The elbow of an underwater arm is pulled by a wire rope, and this part turns that pull into torque on the forearm. The elbow axis and the arm's middle plane are the datums. The forearm is 24.6 mm wide there, with a 10.2 mm bore and a 4 mm cross pin in the middle plane. It sits in a fork whose outer faces are at ±18.5 mm, with 10 mm bronze bushes in both cheeks.

Both strands of the 1.6 mm rope come down 24 mm to one side of the middle plane, 25 mm in front of and behind the axis. A 4.8 mm ball is swaged on at the rope's middle. The joint moves from −5° to 135°, at up to 6 N m, in sea water. Two are needed each year.

Rope, pin and bronze bushes all bear on this part in sea water, so it is 316 stainless. Pulley and axle are turned as one piece, which leaves no joint between them to work loose.

The groove puts the rope's centre at 25 mm radius. It is 1.9 mm wide, so the 4.8 mm ball can't pull through it; the ball lies in a 5 mm pocket and bears on the groove's walls. The pocket faces the middle of the travel. From there the joint turns 70° either way, which leaves 20° of wrap beyond the ball at both ends.

At 6 N m the rope pulls 240 N, 8 mm outside the nearer bush's middle, and bends the 9.96 mm axle with about 20 MPa; the torque adds 31 MPa in shear, and about 47 at the pin's hole. The 4 mm pin sees 6 / 0.010 = 600 N on each side, or 48 MPa in shear. The rim is 55 mm across and 8 mm wide, and clears the fork by 1.5 mm. Six 11 mm holes take out weight.

The part in build123d (millimetres):

```python
"""Elbow pulley. Pulley and axle in one, pinned to the forearm. One rope goes round it, with a swaged ball at its middle. Six holes lighten it."""

import math
from collections import namedtuple
from build123d import *

ELBOW_RANGE = 135
ELBOW_STOP = -5
PULLEY_R = 25
PULLEY_X = -24
ROPE_D = 1.6
ROPE_GROOVE = 1.9
ROPE_FLANGE = 2.5
ROPE_BALL = 4.8
POCKET_D, POCKET_PAST = ROPE_BALL + 0.2, 1.3  # a ball's pocket is drilled this far past its centre
UPPER_W = 37
ELBOW_AXLE, ELBOW_PIN = 10, 4
CENTRE_DEPTH = 2.2
PIN_PRESS = 0.02
Z = Vector(0, 0, 1)
Bore = namedtuple("Bore", "at along d depth tap tap_depth sink ream blind", defaults=(0, 0, 0, False, False))


def drilled(at, along, d, depth, ream=False, blind=False):
    return Bore(Vector(at), Vector(along), d, depth, ream=ream, blind=blind)


def pilot(h):
    """The drill's diameter: under size where a reamer follows."""
    return h.d if not h.ream else round(h.d - (0.2 if h.d <= 6 else 0.3 if h.d <= 13 else 0.5), 1)


def drill(holes):
    """Takes the holes out of the part that is being built; threads stand at their major diameter."""
    cuts = []
    for h in holes:
        r, mouth = pilot(h) / 2, (h.tap or h.d) / 2
        side = [(h.sink / 2, -1), (h.sink / 2, 0), (mouth, h.sink / 2 - mouth)] if h.sink else [(mouth, -0.01)]
        side += [(mouth, h.tap_depth), (r, h.tap_depth)] * bool(h.blind and h.tap)
        side += [(mouth, h.depth)] * (h.blind and h.ream)
        side += [(r, h.depth), (0, h.depth + 0.6 * r)] if h.blind else [(mouth, h.depth), (0, h.depth)]
        section = Face(Wire.make_polygon([(a, 0, b) for a, b in [(0, side[0][1]), *side]]))
        cuts.append(Plane(h.at, z_dir=h.along) * Solid.revolve(section, 360, Axis.Z))
    add(cuts, mode=Mode.SUBTRACT)


def polar(r, angle, z=0.0):
    return Vector(r * math.cos(math.radians(angle)), r * math.sin(math.radians(angle)), z)


def ring(r, count, z=0.0, first=0.0):
    return [polar(r, first + 360 * k / count, z) for k in range(count)]


def steps(start, *runs, edge=0.4):
    """One side of a turned piece as (r, z), from z = start through runs of (diameter, end z). A negative edge: the side is a bore."""
    points = []
    for k, (d, end) in enumerate(runs):
        proud = lambda j: not 0 <= j < len(runs) or (d - runs[j][0]) * math.copysign(1, edge) > 2.5 * abs(edge)
        r, c = d / 2, abs(edge)
        points += [(r - edge, start), (r, start + c)] if proud(k - 1) and d else [(r, start)]
        points += [(r, end - c), (r - edge, end)] if proud(k + 1) and d else [(r, end)]
        start = end
    return points


def turn(outside, inside=None):
    """Revolves a profile about Z in the part that is being built."""
    inside = inside or [(0, outside[0][1]), (0, outside[-1][1])]
    revolve(Face(Wire.make_polygon([(r, 0, z) for r, z in outside + inside[::-1]])), Axis.Z)


def cross_hole(d, z, angle=0.0, pin=3):
    """Reamed across a round of diameter d, tight for a dowel."""
    return drilled(polar(d / 2, angle, z), -polar(1, angle), pin - PIN_PRESS, d, True)


def ball_pocket(r, angle, z):
    """A ball swaged on the rope lies in it, and bears on the walls of the narrower groove."""
    return drilled(polar(r + ROPE_FLANGE, angle, z), -polar(1, angle), POCKET_D, ROPE_FLANGE + POCKET_PAST, blind=True)


ELBOW_MIDDLE = (ELBOW_STOP + ELBOW_RANGE) / 2
ELBOW_BALL = (PULLEY_R, ELBOW_MIDDLE - 90, PULLEY_X)
PULLEY_D, PULLEY_W = 2 * (PULLEY_R + ROPE_FLANGE), 8
ELBOW_PULLEY_PROFILE = (steps(PULLEY_X - PULLEY_W / 2, (PULLEY_D, PULLEY_X - ROPE_GROOVE / 2), (2 * PULLEY_R - ROPE_D, PULLEY_X + ROPE_GROOVE / 2), (PULLEY_D, PULLEY_X + PULLEY_W / 2),
                              (ELBOW_AXLE - 0.04, UPPER_W / 2 + 1), edge=0.3),)
ELBOW_PULLEY_HOLES = [cross_hole(ELBOW_AXLE, 0, pin=ELBOW_PIN), ball_pocket(*ELBOW_BALL), *[drilled(p, Z, 11, PULLEY_W) for p in ring(15, 6, PULLEY_X - PULLEY_W / 2, ELBOW_BALL[1] + 30)]]
profile = ELBOW_PULLEY_PROFILE
holes = ELBOW_PULLEY_HOLES
centre = 1

with BuildPart() as piece:
    turn(*profile)
    if centre:
        mouth = Plane((0, 0, profile[0][-(centre > 0)][1]), z_dir=-Z * centre)
        add(Solid.make_cone(CENTRE_DEPTH * math.tan(math.radians(30)), 0, CENTRE_DEPTH, mouth), mode=Mode.SUBTRACT)
    if holes:
        drill(holes)

result = piece.part
```
